The seat of a balance trainer has a hard round centre and needs a soft surround for the thighs. Datum: the centre of that round piece, on the seat plate's upper face. The round piece is 376 mm across and 12 mm high, and is taken off now and then for service; the surround should stay put.

The seat plate is flat aluminium. Its rear is a half circle of radius 222 mm about a point 7 mm in front of the datum. Its sides run straight forward to a front edge 212 mm from the datum, with 26 mm corners. The surround should cover the plate's edge zone fully but not overhang it.

Patients of up to 150 kg slide on and off over it. It is wiped with disinfectant many times a day. 150 a year.

Here a sheet of solid EPDM rubber is enough: it grips, gives a little, and has no cover or seam to tear when patients slide across. It is cut on a steel-rule die and glued to the plate, so it stays when the centre comes off.

The outside follows the plate's edge. The hole is 378 mm, which leaves 1 mm round the centre piece, so that can be lifted out without rubbing the pad loose.

I choose 10 mm of thickness. The centre then stands 2 mm proud, and the patient's weight rests mainly on it rather than on the rubber. The band that remains is 33 mm wide at the sides, 26 behind and 23 in front, which is wide enough to hold its glue.

The model, in CadQuery:

```python
"""Seat pad."""

import cadquery as cq

SEAT_HALF = 222
SEAT_REAR = 215
SEAT_FRONT = -212
SEAT_CORNER = 26
SEAT_PAD_T = 10
SEAT_DISC_D = 376
SEAT_PAD_HOLE = SEAT_DISC_D + 2

result = (
    cq.Workplane("XY")
    .moveTo(-SEAT_HALF, SEAT_REAR - SEAT_HALF)
    .threePointArc((0, SEAT_REAR), (SEAT_HALF, SEAT_REAR - SEAT_HALF))
    .lineTo(SEAT_HALF, SEAT_FRONT)
    .lineTo(-SEAT_HALF, SEAT_FRONT)
    .close()
    .extrude(SEAT_PAD_T)
    .edges("|Z and <Y")
    .fillet(SEAT_CORNER)
    .faces(">Z")
    .workplane(origin=(0, 0, SEAT_PAD_T))
    .hole(SEAT_PAD_HOLE)
)
```
